- It holds a servo motor's two cable receptacles and covers the plugs beneath them.
- Datum: the flat seat on the motor, height 0; x from the centre line, y rearward from the front screws.
- Seat: M3 threads at (±26, 0) and (±25.2, 24), driven from above. A 1.5 mm rubber gasket is to be squeezed by 20 %.
- Receptacles: two M23, facing rearward, with 25.7 mm square flanges and M2.5 screws on a 19.8 mm square. Each has a 19.6 mm stub, 3.4 mm long, with bare contact tails at up to 320 V behind it. A flat seal, 0.4 mm thick when squeezed, lies under each flange.
- Inside: plugs 15 mm high, with leads looping up to 26.3 mm.
- Highest point allowed: 41 mm. Width at most 89 mm.
- Oil splash; the box is earthed. 3,000 a year.

Two flanges stacked would pass 41 mm, so the receptacles sit side by side, 28 mm apart, with 2.3 mm between flanges. That sets a box 58 mm wide and 28.6 mm high, die-cast in A380 with 1.9 mm walls at the rim and draft inside and out.

Four feet, 1.2 mm high, stop the box on its seat and so set the gasket's squeeze. The walls step inward round each screw, which leaves a way for the driver and keeps all four screws outside the seal.

The rear wall is much thicker than the others: its pad is milled at y = 33 and the room ends at 27.2 by the rim. This keeps the M2.5 holes blind, so no oil follows their threads.

Each receptacle has a 20 mm seat, 3.4 mm deep. Its floor is countersunk from 18.5 mm down to a 14 mm way, which keeps earthed metal away from the live tails.

CAD program (build123d, mm):

```python
"""Connector box; z = 0 is its rim, 1.2 above the seat on the motor."""

import math
from build123d import *

STOCK = 0.6
DRAFT, DRAFT_IN = 1, 2  # on deep walls
LOW_DRAFT_IN = 3.5
CAST_R = 1
PITCH = {2.5: 0.45, 3: 0.5, 4: 0.7, 5: 0.8, 6: 1}  # ISO 261 coarse threads
BOX_W, BOX_L, BOX_H, BOX_WALL, BOX_CORNER_R, BOX_EDGE_R = 58, 34, 28.6, 1.9, 1.6, 1
BOX_SCREW_X, BOX_SCREW_PITCH, BOX_SCALLOP_R = 26, 24, 3.2
BOX_REAR_SCREW_X = 25.2  # the rear screws stand closer, so that the box fits one way only
BOX_LUG_R, BOX_LUG_H = 3, 2
BOX_FOOT_D = 5.4
BOX_FOOT_H = 1.2
BOX_SCREWS = [(sx * x, y) for x, y in ((BOX_SCREW_X, 0), (BOX_REAR_SCREW_X, BOX_SCREW_PITCH)) for sx in (1, -1)]
BOX_FACE_Y, BOX_FACE_W, BOX_FACE_H = 33, 54, 27.4
BOX_ROOM_Y, BOX_ROOM_R = 27.2, 2  # the rear wall keeps the flange screws' holes blind
SMALL_HOLE_D = 3.4
SOCKET_X, SOCKET_Z = 14, 14
SOCKET_PITCH = 19.8
SOCKET_SEAT_D, SOCKET_SEAT_DEPTH, SOCKET_HOLE_D = 20, 3.4, 14
SOCKET_SCREW_D = 2.5
SOCKET_HOLE_DEPTH, SOCKET_TAP_DEPTH, SOCKET_DRILL_DEPTH = 6.9, 3.6, 4.3
SOCKET_SINK_D = 18.5  # a 90 degree countersink in the seat's floor keeps the earthed box away from the contacts' bare tails
SOCKET_HOLE_POINT = 118  # the way ends in the drill's point, which leaves a blunt edge beside the leads
UP = (Align.CENTER, Align.CENTER, Align.MIN)
DOWN = (Align.CENTER, Align.CENTER, Align.MAX)


def tan(degrees):
    return math.tan(math.radians(degrees))


def outline(corners, plane=Plane.XY):
    """A polygon; a third number at a corner is its radius."""
    with BuildSketch() as flat:
        Polygon(*[c[:2] for c in corners], align=None)
        for x, y, radius in (c for c in corners if len(c) > 2):
            fillet(flat.vertices().sort_by_distance((x, y, 0))[0], radius)
    face = flat.face()
    return plane * (face if face.normal_at().Z > 0 else -face)


def section(corners):
    """Half a section through the axis, as (radius, z)."""
    return outline(corners, Plane.XZ)


def drafted(corners, height, angle):
    """A prism on z = 0, upward or downward, whose sides lean inward."""
    with BuildPart() as prism:
        extrude(outline(corners), height)
        draft(prism.faces().filter_by(Axis.Z, reverse=True), Plane.XY, math.copysign(angle, height))
    return prism.part


def tapped_hole(diameter, tap_depth, drill_depth):
    """A blind thread with the rest of its tap drill's hole, from z = 0 toward -z."""
    core = (diameter - PITCH[diameter]) / 2
    with BuildPart() as hole:
        revolve(section([(0, 0), (diameter / 2, 0), (diameter / 2, -tap_depth), (core, -tap_depth), (core, -drill_depth), (0, -drill_depth - core * tan(20))]), Axis.Z)
    return hole.part


SOCKET_HOLES = [(sx * SOCKET_PITCH / 2, sy * SOCKET_PITCH / 2) for sx, sy in ((1, 1), (-1, 1), (-1, -1), (1, -1))]


def box_corners(corner_r):
    """The walls from outside: a scallop at each front screw, a slot at each rear one."""
    half, front, root, slot_root = BOX_W / 2, -BOX_LUG_R, BOX_SCREW_X - BOX_SCALLOP_R, BOX_REAR_SCREW_X - BOX_SCALLOP_R
    slot_front, slot_back, round_r = BOX_SCREW_PITCH - BOX_SCALLOP_R, BOX_SCREW_PITCH + BOX_SCALLOP_R, BOX_SCALLOP_R - 0.2
    right = [(root, front, corner_r), (root, BOX_SCALLOP_R, round_r), (half, BOX_SCALLOP_R, corner_r), (half, slot_front, corner_r), (slot_root, slot_front, round_r),
             (slot_root, slot_back, round_r), (half, slot_back, corner_r), (half, front + BOX_L, corner_r)]
    return right + [(-x, y, r) for x, y, r in right[::-1]]


def box_room_corners():
    """The walls from inside."""
    front, wide = BOX_WALL - BOX_LUG_R, BOX_W / 2 - BOX_WALL
    narrow, rear_narrow = (x - BOX_SCALLOP_R - BOX_WALL for x in (BOX_SCREW_X, BOX_REAR_SCREW_X))
    bay_front, bay_back = BOX_SCALLOP_R + BOX_WALL, BOX_SCREW_PITCH - BOX_SCALLOP_R - BOX_WALL
    right = [(narrow, front), (narrow, bay_front), (wide, bay_front), (wide, bay_back), (rear_narrow, bay_back), (rear_narrow, BOX_ROOM_Y)]
    right = [(x, y, 2 * BOX_ROOM_R if k in (1, 4) else BOX_ROOM_R) for k, (x, y) in enumerate(right)]
    return right + [(-x, y, r) for x, y, r in right[::-1]]


def box_casting():
    """Parted at its rim; only the pad of the receptacles has stock."""
    with BuildPart() as casting:
        add(drafted(box_corners(BOX_CORNER_R), BOX_H, DRAFT))
        fillet(casting.edges().group_by(Axis.Z)[-1], BOX_EDGE_R)
        with BuildSketch():  # pad of the receptacles
            with Locations((0, BOX_FACE_Y + STOCK + 0.2)):
                RectangleRounded(BOX_FACE_W, 5, CAST_R, align=(Align.CENTER, Align.MAX))
        extrude(amount=BOX_FACE_H, taper=DRAFT)
        with BuildSketch():  # lugs
            with Locations((0, -BOX_LUG_R + 0.02)):
                RectangleRounded(BOX_W - 0.04, BOX_L - 0.04, BOX_LUG_R - 0.02, align=(Align.CENTER, Align.MIN))
        extrude(amount=BOX_LUG_H, taper=LOW_DRAFT_IN)
        add(drafted(box_room_corners(), BOX_H - BOX_WALL, DRAFT_IN), mode=Mode.SUBTRACT)
        fillet(casting.edges().filter_by_position(Axis.Z, BOX_H - BOX_WALL - 0.01, BOX_H - BOX_WALL + 0.01), CAST_R)
        with Locations(*BOX_SCREWS):  # feet
            Cone(BOX_FOOT_D / 2 - 0.1, BOX_FOOT_D / 2, BOX_FOOT_H, align=DOWN)
    return casting.part


def socket_way():
    """A receptacle's seat, its countersink and the way of its leads, from z = 0 toward -z."""
    seat, sink, way = SOCKET_SEAT_D / 2, SOCKET_SINK_D / 2, SOCKET_HOLE_D / 2
    with BuildPart() as hole:
        revolve(section([(0, 0), (seat, 0), (seat, -SOCKET_SEAT_DEPTH), (sink, -SOCKET_SEAT_DEPTH), (way, way - sink - SOCKET_SEAT_DEPTH),
                         (way, -SOCKET_HOLE_DEPTH), (0, -SOCKET_HOLE_DEPTH - way / tan(SOCKET_HOLE_POINT / 2))]), Axis.Z)
    return hole.part


face = Plane((0, BOX_FACE_Y, SOCKET_Z), x_dir=(-1, 0, 0), z_dir=(0, 1, 0))
with BuildPart() as box:
    add(box_casting())
    with Locations(*BOX_SCREWS):
        Cylinder(SMALL_HOLE_D / 2, 2 * BOX_LUG_H, mode=Mode.SUBTRACT)
    with Locations(face):
        Box(2 * BOX_W, 2 * BOX_H, 2 * STOCK, align=UP, mode=Mode.SUBTRACT)
        with Locations((SOCKET_X, 0), (-SOCKET_X, 0)):
            add(socket_way(), mode=Mode.SUBTRACT)
            with Locations(*SOCKET_HOLES):
                add(tapped_hole(SOCKET_SCREW_D, SOCKET_TAP_DEPTH, SOCKET_DRILL_DEPTH), mode=Mode.SUBTRACT)

result = box.part
```
